This arm carries the left side brush of an indoor sweeping robot and lets it follow the floor; 200 a year. It turns on a level 8 mm pin that crosses the machine, outside a pivot unit that is 46 mm wide and needs 0.8 mm of play, and must stop against a flat plate 15 mm above the pin's axis after 5 degrees up and 2.5 degrees down. From the pin's middle, the gear motor's mounting face is centred 67 mm ahead, 30 mm down and 2 mm outward, and faces down; its shaft leans 3.5 degrees each way, so that the brush's front and outer side dip. The face has four M4 holes, 20 mm across by 28 mm along, and a 13 mm boss; the gearbox reaches 18 mm outward and, with its motor, 95 mm inward. Motor and brush weigh about 0.65 kg, and the motor gives 1.3 N m at its peak.

Pivot and motor call for two upright ears and a floor between them, so the arm is one laser-cut blank of 3 mm S355, bent twice and powder-coated. The powder would close the 8.05 mm pin holes to about 7.9 mm, so an 8 mm reamer is run through both ears after coating.

The shaft's two leans are made differently. The outward one is in the bends: the ears stay upright and the floor falls 3.5 degrees. The forward one needs no bend, since the pin holes and the ears' edges are simply cut at that angle.

The stops cost nothing either. Each ear has a toe 34 mm ahead of the pin, which meets the plate at 5 degrees up, and a heel 16 mm behind it, which meets it at 2.5 degrees down.

The motor lies over the inner edge, so the inner ear ends behind it. The outer ear runs on beside the gearbox as a flange and stiffens the floor, which would otherwise be a flat tongue. A 14 mm hole clears the boss.

CAD program (build123d, mm):

```python
"""Left brush arm. Its ears are upright, and its floor falls outward. Each ear has a heel and a toe that meet the base plate at the two ends of the float.

The origin lies on the brush's axis, 33 mm under the floor. x points outward, y rearward, and z leans 3.5 degrees forward from upright. The pin's middle is at (0, 68.9, 61.9).
"""

import math
from build123d import *

def sin(angle):
    return math.sin(math.radians(angle))


def cos(angle):
    return math.cos(math.radians(angle))


def tan(angle):
    return math.tan(math.radians(angle))


UP = (0, 0, 1)
LEFT = (1, 0, 0)
AFT = (0, 1, 0)
SIDES = (1, -1)
CUT = Mode.SUBTRACT
CLEAR = {3: 3.4, 4: 4.5, 5: 5.5, 6: 6.6}  # clearance holes
BUSH_ROOM = 1.4
END_PLAY = 0.6
BASE_Z = 135
BASE_T = 8
UNDER_Z = BASE_Z - BASE_T
FRAME_T = 3
BRUSH_Y = -206
BRUSH_Z = 46
BRUSH_TILT, BRUSH_ROLL = 3.5, 3.5  # nose down and outer side down: the tufts touch from the front round to the wall side
BRUSH_ARM_Z = 33
GEARBOX_BOLTS = (20, 28)
BRUSH_PIVOT_Y, BRUSH_SAG, BRUSH_FLOAT = -141, 2.5, 5  # the arm's weight lies on the bristles
BRUSH_FLANGE, BRUSH_TONGUE = 24, (19, 24)  # the arm's outer ear runs on beside the gearbox as a flange
SWING_BLOCK = (44, 49, 22)
PIVOT_Z = 112
PIN_HOLE = 0.05
BRUSH_PIN = (8, SWING_BLOCK[0] + 2 * (BUSH_ROOM + FRAME_T) + END_PLAY)


def aim(point, axis=UP, across=None):
    """A place at point whose z runs along axis."""
    return Location(Plane(point, x_dir=across or (AFT if abs(Vector(axis).normalized().X) > 0.999 else Vector(LEFT) - Vector(axis).normalized() * Vector(axis).normalized().X), z_dir=axis))


def grid(x, y):
    return [(i * x / 2, j * y / 2) for i in SIDES for j in SIDES]


def rod(places, d, z0, z1, mode=Mode.ADD, draft=0):
    """A cylinder from z0 to z1 along the z of each place; with draft, it narrows toward z1."""
    with Locations(*[(p if isinstance(p, Location) else Pos(*p)) * Pos(0, 0, (z0 + z1) / 2) for p in places]):
        radii = (d / 2, d / 2 - abs(z1 - z0) * tan(draft))[::1 if z1 > z0 else -1]
        Cone(*radii, abs(z1 - z0), mode=mode) if draft else Cylinder(d / 2, abs(z1 - z0), mode=mode)


def window(places, w, h, r, z0, z1, mode=CUT, draft=0):
    """A rounded rectangle from z0 to z1 along the z of each place; with draft, it narrows toward z1."""
    with BuildSketch() as outline:
        SlotOverall(w, h) if 2 * r == h else RectangleRounded(w, h, r) if r else Rectangle(w, h)
    for p in places:
        place = (p if isinstance(p, Location) else Pos(*p)) * Pos(0, 0, z0) * Rot(180 * (z1 < z0), 0, 0)
        extrude(place * outline.sketch, abs(z1 - z0), dir=Plane(place).z_dir, taper=draft, mode=mode)


def beside(path, t):
    """The corners of a path that runs t to the left of this one."""
    points = [Vector(p) for p in path]
    left = [(b - a).normalized().rotate(Axis.Z, 90) for a, b in zip(points, points[1:])]
    return [points[0] + left[0] * t, *[p + (m + n) * (t / (1 + m.dot(n))) for p, m, n in zip(points[1:], left, left[1:])], points[-1] + left[-1] * t]


def folded(path, t, r=None):
    """The section of a bent sheet: path is one of its faces, the metal lies to the left of it, r is the inside radius."""
    r, points, other = r or t, [Vector(p) for p in path], beside(path, t)
    with BuildSketch() as strip:
        Polygon(*points, *other[::-1], align=None)
        for a, p, b, q in zip(points, points[1:], points[2:], other[1:]):
            for corner, radius in zip((p, q) if (p - a).cross(b - p).Z > 0 else (q, p), (r + t, r)):
                fillet(strip.vertices().sort_by_distance(corner)[0], radius)
    return strip.sketch


def seen(y, z, lifted=0):
    y, z = y - BRUSH_PIVOT_Y, z - PIVOT_Z
    y, z = BRUSH_PIVOT_Y - BRUSH_Y + y * cos(lifted) - z * sin(lifted), PIVOT_Z - BRUSH_Z + y * sin(lifted) + z * cos(lifted)
    return y * cos(BRUSH_TILT) + z * sin(BRUSH_TILT), z * cos(BRUSH_TILT) - y * sin(BRUSH_TILT)

with BuildPart() as arm:
    outer, floor = SWING_BLOCK[0] / 2 + BUSH_ROOM + FRAME_T, Rot(0, BRUSH_ROLL, 0) * Pos(0, 0, BRUSH_ARM_Z)
    heel, toe = seen(BRUSH_PIVOT_Y + 16, UNDER_Z, -BRUSH_SAG), seen(BRUSH_PIVOT_Y - 34, UNDER_Z, BRUSH_FLOAT)
    with BuildSketch(Plane.XZ):
        add(folded([(-outer, 90), *[(x, BRUSH_ARM_Z / cos(BRUSH_ROLL) - x * tan(BRUSH_ROLL)) for x in (-outer, outer)], (outer, 90)], FRAME_T))
    extrude(amount=100, both=True)
    with BuildSketch(Plane.YZ):
        (inner, nose), rear, flange = BRUSH_TONGUE, toe[0] + 24, BRUSH_ARM_Z + BRUSH_FLANGE
        Polygon((-nose, 0), (rear, 0), (rear, BRUSH_ARM_Z + 9), (heel[0], flange), heel, seen(BRUSH_PIVOT_Y, UNDER_Z - 3), toe, (toe[0], flange + 6), (-nose, flange - 6), align=None)
    extrude(amount=outer, both=True, mode=Mode.INTERSECT)
    window([floor * Pos(-inner - 20, toe[0] - 50)], 40, 100, 0, -5, 60)  # the motor lies over the inner edge
    rod([aim((0, *seen(BRUSH_PIVOT_Y, PIVOT_Z)), LEFT)], BRUSH_PIN[0] + PIN_HOLE, -30, 30, CUT)
    rod([floor * Pos(x, y) for x, y in grid(*GEARBOX_BOLTS)], CLEAR[4], 0, FRAME_T, CUT)
    rod([floor], 14, 0, FRAME_T, CUT)

result = arm.part
```
